- Forms the front of a polishing machine's hood and holds the operator's control plate.
- Datum: lower front edge of the hood's thick floor plate, which is 1,695 mm above the floor; distances up and forward.
- Side cheeks: inner faces 556.2 apart.
- Lid: underside 438.1 up, front edge 69.6 forward.
- Control plate: 472 × 272, held by six M4 screws in two rows 258 apart, each with one in the middle and one 229 to either side. Its centre is 149 up and 50 forward.
- The plate must face 7° downward, since the operator's eyes are below it.
- A 12-inch screen with a clamp frame 315 × 230, set 48 off centre, passes through behind the plate, as do the push buttons.
- The emergency stop is struck by hand.
- Wet gloves and cleaning cloths touch it daily.
- 40 machines a year, one each.

Two bends give the whole front. From the lid the sheet drops upright for 128 mm. At the knee it turns to lean back by 7°, so the screen looks down toward the operator. At the chin it folds in by 31.5 mm to meet the hood's floor plate, which closes the underside and gives an edge to weld.

I use 1.9 mm DC01, laser-cut and folded, which needs no special tool for 40 a year. It is 556.2 mm wide, so it fits between the cheeks, and is welded to them and painted.

The opening is 440 × 240 mm. The screen's clamp frame, 230 high, passes with 5 mm above and below, and the control plate still laps the sheet by 16 mm on every side.

A thread in 1.9 mm sheet would be too short for M4, so six 5.4 mm holes take clinch nuts. These holes stay square for the nuts, while the other cut edges are broken by 0.3 mm.

The model, in CadQuery:

```python
"""Console. The origin is midway between the cheeks, level with the brief's datum edge and 1.6 in front of it; forward is -Y and up is +Z."""

import math
import cadquery as cq

BREAK = 0.3
HALF = 490
HOOD = 1695
TOP = 2135
CHEEK_Y, NOSE_X, NOSE_Y = -325, 280, -460  # the hood's angled corners
SKIN = 1.9
EAVES = TOP - SKIN
CONSOLE_Y, KNEE, LEAN = -528, 2005, 7
CHIN_Y = CONSOLE_Y + (KNEE - HOOD) * math.tan(math.radians(LEAN))
CONTROL_W = 472
CONTROL_H = 272
CONTROL_DROP = 162
CONTROL_OPENING = (440, 240)
CONTROL_SCREWS = [(u * (CONTROL_W / 2 - 7), v * (CONTROL_H / 2 - 7)) for u in (-1, 0, 1) for v in (-1, 1)]
CLINCH_HOLE = 5.4


def moved(points, x=0, y=0):
    return [(u + x, v + y) for u, v in points]


def beside(points, gap):
    """The line that runs this far to the left of an open line."""
    normals = [cq.Vector(a[1] - b[1], b[0] - a[0]).normalized() for a, b in zip(points, points[1:])]
    shifts = [(m + n) * (gap / (1 + m.dot(n))) for m, n in zip(normals[:1] + normals, normals + normals[-1:])]
    return [(u + s.x, v + s.y) for (u, v), s in zip(points, shifts)]


def across_sheet(edge):
    """Whether an edge runs straight through the thickness of the sheet."""
    return abs(edge.Length() - SKIN) < 1e-3


HOOD_SIDE = [(NOSE_X, NOSE_Y), (HALF, CHEEK_Y)]
NOSE_CORNER = beside(HOOD_SIDE, SKIN)[0]  # inside the skin

# the console's leaning face
lean = math.radians(LEAN)
face = cq.Plane(
    origin=(
        0,
        CONSOLE_Y - NOSE_Y + CONTROL_DROP * math.sin(lean),
        KNEE - HOOD - CONTROL_DROP * math.cos(lean),
    ),
    xDir=(1, 0, 0),
    normal=(0, -math.cos(lean), -math.sin(lean)),
)

# the folded sheet, bent at a radius of one thickness
outer = moved([(CONSOLE_Y, EAVES), (CONSOLE_Y, KNEE), (CHIN_Y, HOOD), (NOSE_CORNER[1], HOOD)], -NOSE_Y, -HOOD)
inner = beside(outer, SKIN)
console = cq.Workplane("YZ").polyline(outer + inner[::-1]).close().extrude(NOSE_X - SKIN, both=True)
for corners, radius in ((outer, 2 * SKIN), (inner, SKIN)):
    for y, z in corners[1:-1]:
        console = console.edges(cq.selectors.NearestToPointSelector((0, y, z))).fillet(radius)

# break the cut edges around the sheet
console = (
    console.faces("<X or >X or >Y or >Z")
    .edges()
    .filter(lambda e: not across_sheet(e))
    .chamfer(BREAK)
)

# The cut-out in the skin behind a screwed-on plate.
opening = (
    cq.Workplane(face)
    .rect(*CONTROL_OPENING)
    .extrude(SKIN * 2, both=True)
    .edges(cq.selectors.ParallelDirSelector(face.zDir))
    .fillet(5)
)
console = (
    console.cut(opening)
    .edges(cq.selectors.BoxSelector((-230, -100, 20), (230, 10, 290)))
    .filter(lambda e: not across_sheet(e))
    .chamfer(BREAK)
)

screws = cq.Workplane(face).pushPoints(CONTROL_SCREWS).circle(CLINCH_HOLE / 2).extrude(SKIN * 2, both=True)
result = console.cut(screws)
```
